Four sheet-steel doors on a robot's cabinet hang on hidden pins, one at the top and one at the bottom, so 1,200 of these pin carriers are needed a year. The 6 mm pin's axis lies 8.5 mm behind the inner face of the 1.5 mm wall and 10 mm in from the door's hinge edge. The door's folded flange turns on the pin with 0.3 mm of play endways, and the wall starts 2 mm beyond the flange. A door seal begins 70 mm from the pin, towards the latch. Through one of the doorways a steel dust bin slides out on rails: its underside runs 1 mm above the wall's lower edge, and its side passes 59 mm from the pin's axis. The worst door is 434 mm wide and 331 mm high; a hand leaning on its open edge with 100 N puts about 130 N sideways on each pin.

The pin has to stand close behind a thin wall, so the carrier is a flat plate set square to that wall, with one long straight side to weld. It reaches from 16 mm outside the pin to 70 mm inside, where the seal starts. The 86 mm of seam spreads 130 N over a sheet only 1.5 mm thick.

It is laser cut from 8 mm S235. That gives the pin 8 mm of grip, and with 1.7 mm standing in the door gap, 6.3 mm still lies behind the wall. The back slopes down to half depth towards the far end, since the load is at the pin.

The hole is drilled to 6 mm, and a grooved pin is driven into it. The plate's two faces are alike, so the same piece fits above and below a door, and one part serves all eight places. At the dust bin's doorway, though, the lower plate stands 1.7 mm above the wall's edge and the bin runs only 1 mm above it, so the bin would catch by 0.7 mm on the plate's last 11 mm. A plate cut short of the bin would leave at least those 11 mm of door gap open before the seal starts. The plate therefore keeps its length, and the bin's designer is asked to pack the rails up by 2 mm before the cabinet is built; the bin then passes 1.3 mm above the plate.

The part in CadQuery (millimetres):

```python
"""Hinge lug. About the hinge pin; its long side is welded to the wall."""

import cadquery as cq

SKIN = 1.5
PIVOT_IN = 10
HINGE_LUG_L = 70
HINGE_LUG_T, HINGE_PIN = 8, 6  # hinges behind the doors

reach = PIVOT_IN - SKIN
lug = (
    cq.Workplane("XY")
    .polyline([(-16, -reach), (HINGE_LUG_L, -reach), (HINGE_LUG_L, 0), (12, reach), (-16, reach)])
    .close()
    .extrude(HINGE_LUG_T / 2, both=True)
    .edges("|Z and <X and >Y")
    .fillet(6)
    .faces(">Z")
    .workplane(origin=(0, 0, 0))
    .hole(HINGE_PIN)
)

result = lug
```
